A small pipe crawler needs tread on its aluminium wheel hubs. The hub's seat is 56 mm across and 17 mm wide, with a ridge 61 mm across from 4 to 9 mm from the inner edge, which lies 46 mm from the crawler's middle plane. Pipes are 200 mm and up, often greasy, and may hold methane, so the tread must not build up charge. The body's underside is 32 mm below the axles and wants at least 10 mm of clearance, while the next wheel's axle is 103 mm away. One wheel may carry 52 N and pass 3.9 N m. We fit 480 a year.

Clearance asks for a radius of at least 42 mm, and the next wheel allows less than 51. I take 45 mm, which leaves 13 mm under the body and 13 mm between wheels.

The material is NBR, which stands oil and grease, filled with carbon so that it conducts. It is compression-moulded straight onto the primed hub in a simple two-part mould that parts at the crown. The rubber flows round the hub's ridge, so the tyre can't walk off sideways. The bond has little to do: 3.9 N m at 28 mm radius is 139 N on about 3000 mm², or 0.05 MPa.

In a narrow pipe the wall rises beside the wheel. The outer shoulder therefore falls from 44.4 to 34 mm radius, and the tyre bears near its crown.

For grip, 28 grooves run from the crown down the shoulder, about 3.5 mm deep at the top. They widen outwards so that the tread leaves the mould and sheds dirt. Short notches lie between them at both edges.

The model, in CadQuery:

```python
"""Small tyre."""

import cadquery as cq

SMALL_R, SMALL_HUB_R, SMALL_X, SMALL_PARTING, SMALL_GROOVES = 45, 28, (46, 63), 52, 28


def section(*corners):
    """Half the section of a turned piece: corners (r, z) or (r, z, radius)."""
    points = [c[:2] for c in corners]
    sketch = cq.Sketch().polygon(points + points[:1])
    for corner in corners:
        if len(corner) > 2:
            r, z, radius = corner
            sketch = sketch.reset().vertices(cq.selectors.NearestToPointSelector((r, z, 0))).fillet(radius)
    return sketch.reset()


def level(z):
    return cq.Workplane("XY", origin=(0, 0, z))


def tread_groove():
    """A long groove, from the small tyre's crown down its shoulder."""
    face, crown = SMALL_X[1], SMALL_PARTING - 2
    groove = (
        level(crown)
        .polyline([(SMALL_R + 1, -3), (SMALL_R + 1, 3), (32.5, 0.4), (32.5, -0.4)])
        .close()
        .extrude(face - crown + 1)
    )
    side = (
        cq.Workplane("XZ")
        .polyline([(31, face + 1), (SMALL_R - 3.5, SMALL_PARTING + 1.5), (SMALL_R - 3.4, crown), (SMALL_R + 1, crown), (SMALL_R + 1, face + 1)])
        .close()
        .extrude(4, both=True)
    )
    return groove.intersect(side)


back, face = SMALL_X
long = tread_groove()
notch = (
    level(back)
    .polyline([(SMALL_R + 1, -2), (SMALL_R + 1, 2), (SMALL_R - 4, 0.8), (SMALL_R - 4, -0.8)])
    .close()
    .extrude(3)
)
short = (
    level(face - 4.5)
    .polyline([(40.5, -0.3), (40.5, 0.3), (35.5, 1.1), (35.5, -1.1)])
    .close()
    .extrude(5)
)

profile = section(
    (SMALL_HUB_R, back), (SMALL_R - 1, back, 1.5), (SMALL_R, SMALL_PARTING - 2), (SMALL_R - 0.6, SMALL_PARTING + 2, 6), (34, face, 4),
    (SMALL_HUB_R, face),
    (SMALL_HUB_R, back + 9), (SMALL_HUB_R + 2.5, back + 9), (SMALL_HUB_R + 2.5, back + 4), (SMALL_HUB_R, back + 4),
)
tyre = cq.Workplane("XZ").placeSketch(profile).revolve(360, (0, 0, 0), (0, 1, 0))

for k in range(SMALL_GROOVES):
    turn = 360 * k / SMALL_GROOVES
    between = 360 * (k + 0.5) / SMALL_GROOVES
    tyre = (
        tyre.cut(long.rotate((0, 0, 0), (0, 0, 1), turn))
        .cut(notch.rotate((0, 0, 0), (0, 0, 1), between))
        .cut(short.rotate((0, 0, 0), (0, 0, 1), between))
    )

result = tyre
```
